- Turns the push of a wedge into the travel of a safety shutter. 1200 a year, zinc-plated surroundings, indoors.
- Datum: the pivot's axis. The pivot pin is Ø9.9, with 5.2 mm between its shoulder and its clip.
- 70 mm from the pivot the lever carries a roller on a stud with a Ø7.9 spigot. The wedge lifts this roller by 38.6 mm.
- The shutter has to move 149 mm. Its link rests on a second stud with the same spigot.
- The lever swings 16° to either side of level. Closed, it rests on a Ø10 pin, 65 mm along it, whose centre lies 17 mm off the line through pivot and studs.
- Shutter springs and weight load the far stud with up to 60 N.

The ratio sets the length: 149 / 38.6 × 70 mm = 270 mm from pivot to far stud. A flat bar with three holes is enough, so I laser-cut it from 5 mm S235, which fits the pivot pin's 5.2 mm with 0.2 mm of play.

The rest pin's centre lies 17 mm off the centre line and its radius is 5 mm, so the edge must be at 12 mm. That makes the lever 24 mm wide, and I keep this width from end to end with round ends, 294 mm overall.

The greatest bending is at the roller: 60 N × 200 mm = 12 N m. Across the Ø8 hole the section modulus is 462 mm³, which gives 26 MPa. The steel could be thinner for strength, but the pin sets the thickness.

The pivot hole is reamed to Ø10 as a bearing. The two Ø8 holes take the studs' spigots, which are welded in from the far side.

The model, in CadQuery:

```python
"""Shutter lever."""

import cadquery as cq

LEVER = 270
ROLLER_ARM = 70
LEVER_THICK = 5
STUD_SPIGOT = 8
STUD_D = 10
LEVER_WIDTH = 24

lever = (
    cq.Workplane("XY")
    .center(LEVER / 2, 0)
    .slot2D(LEVER + LEVER_WIDTH, LEVER_WIDTH)
    .extrude(LEVER_THICK / 2, both=True)
    .faces(">Z")
    .workplane(origin=(0, 0, 0))
    .pushPoints([(0, 0)])
    .hole(STUD_D)
    .pushPoints([(ROLLER_ARM, 0), (LEVER, 0)])
    .hole(STUD_SPIGOT)
)

result = lever
```
